- Holds one sprung suction cup beside a rail of a glass-handling frame. There are 28 in a frame, 8,400 a year.
- The rail is 50 mm square, with an 8 mm T-slot along the middle of its side face. That face is the datum.
- The cup's upright stem is 16 mm thick, and its axis lies 45 mm out from the datum. It slides in a plastic bush with a 20 mm body 39.5 mm long, pressed in from below.
- A 28 mm collar on the stem comes to rest on top of this part at the end of each stroke.
- The user slides the cups along the rail by hand and must be able to lock them quickly. They must not twist out of upright.
- Pull on the stem up to 1.06 kN, where the cup lets go of the glass.

At 8,400 a year, about 500 m of bar, a section of our own pays. Most of the shape then comes with the 6063 extrusion, and each holder is a 60 mm slice with two holes.

The section includes a tongue, 8 mm wide and 2.5 high, that sits in the rail's slot. It keeps the holder square, so one M8 screw is enough to lock it, and one screw is quick to loosen. The screw runs through the full 70 mm depth to a nut in the slot. It stands 19 mm to one side, clear of the stem's hole.

A pull of 1.06 kN at 45 mm tries to pry the holder off over its edge, 20 mm from the screw: 1,060 × 45 / 20 = 2.4 kN, which an M8 holds easily. The holder is 40 mm high, so it grips the whole 39.5 mm body of the bush. Its hole is reamed to 20 mm for the press fit.

CAD program (CadQuery, mm):

```python
"""Cup holder."""

import cadquery as cq

CLEAR = {8: 9}

RAIL = 50
CUP_OUT = 70
HOLDER_H = 40
HOLDER_W = 60
BUSH_SEAT_D = 20
HOLDER_SECTION = ((0, -20), (0, -4), (2.5, -4), (2.5, 4), (0, 4), (0, 20), (-64, 20), (-70, 14), (-70, -14), (-64, -20))

result = (
    cq.Workplane("YZ", origin=(-HOLDER_W / 2, 0, 0))
    .polyline(HOLDER_SECTION)
    .close()
    .extrude(HOLDER_W)
    .copyWorkplane(cq.Workplane("XY", origin=(0, RAIL / 2 - CUP_OUT, HOLDER_H / 2)))
    .hole(BUSH_SEAT_D)
    .copyWorkplane(cq.Workplane("XZ", origin=(19, -70, 0)))
    .hole(CLEAR[8])
)
```
